Design the small clear windscreen of a wooden toy race car. It stands in a slot across the bonnet, leaning back with the slot. Datum: the middle of the slot's floor, heights along the lean.

- The slot is 2.8 mm wide and runs out through the rounded shoulders. Its floor is 33.2 mm long at the front edge and 34 mm at the rear. On the middle plane its mouth is 7 mm up.
- A mortise in the floor, centred, is 18 mm long over its round ends, 2.8 mm wide and 6.5 mm deep.
- The body is wood and moves about 1.7% across its width with the seasons.
- To stay below the driver's helmet, the top may reach 21 mm.
- It must take a 90 N pull in any direction at its exposed edge, and a 0.91 m drop, without coming off or leaving shards.
- No sharp edges; children will touch and chew it.
- 3,000 a year.

Shards rule out acrylic, so this is polycarbonate, which bends. It is routed from stock 2.5 mm sheet, which leaves 0.3 mm in the slot for clear epoxy.

The arch is 33 mm wide at its foot, nearly filling the slot, and its rounded top stands 17.9 mm up. That puts 11 mm above the mouth, where the sheet is about 27 mm wide: 90 x 11 / 28 = 35 MPa, against a yield near 60.

A tongue 16 mm wide and 6 mm long centres it in the mortise. Two 3 mm holes through the tongue fill with epoxy, so the hold doesn't rest on adhesion. Sheared at both faces, these keys hold about 140 N at 5 MPa. They lie 3 mm either side of the middle, where the wood hardly moves. Round notches at the tongue's root add two more keys and clear the cutter's radius.

The shape is symmetric, so it fits either way round. Tumbling rounds the rim, which is drawn square, and polishing clears it.

The model, in CadQuery:

```python
"""Windscreen. A rounded arch that stands on the x axis, with its tongue below."""

import cadquery as cq

SCREEN_T = 2.5  # extruded sheet, 2.3 to 2.7
SCREEN_W = 33  # reaches both ends of the slot
SCREEN_APEX = 19.5  # where the sides would meet
SCREEN_SIDE_R = 30
SCREEN_TOP_R = 10
SCREEN_CORNER_R = 0.5
TONGUE_W, TONGUE_L = 16, 6  # centres the screen in its mortise
KEY_D = 3  # two holes and two notches in the tongue, which the epoxy fills
KEY_PITCH, KEY_DROP = 6, 2.5  # of the holes, apart and below the foot
KEY_HOLES = [(side * KEY_PITCH / 2, -KEY_DROP) for side in (-1, 1)]

# The edges, which are tumbled round and polished, are drawn square
screen = (
    cq.Workplane("XY")
    .workplane(offset=-SCREEN_T / 2)
    .moveTo(-SCREEN_W / 2, 0)
    .radiusArc((0, SCREEN_APEX), SCREEN_SIDE_R)
    .radiusArc((SCREEN_W / 2, 0), SCREEN_SIDE_R)
    .lineTo(TONGUE_W / 2, 0)
    # The notches also clear the cutter's radius from the tongue's root
    .threePointArc((TONGUE_W / 2 - KEY_D / 2, -KEY_D / 2), (TONGUE_W / 2, -KEY_D))
    .lineTo(TONGUE_W / 2, -TONGUE_L)
    .lineTo(-TONGUE_W / 2, -TONGUE_L)
    .lineTo(-TONGUE_W / 2, -KEY_D)
    .threePointArc((-TONGUE_W / 2 + KEY_D / 2, -KEY_D / 2), (-TONGUE_W / 2, 0))
    .close()
    .pushPoints(KEY_HOLES)
    .circle(KEY_D / 2)
    .extrude(SCREEN_T)
)
screen = screen.edges("|Z").edges(">Y").fillet(SCREEN_TOP_R)
screen = screen.edges("|Z").edges("<X or >X or <Y").fillet(SCREEN_CORNER_R)

result = screen
```
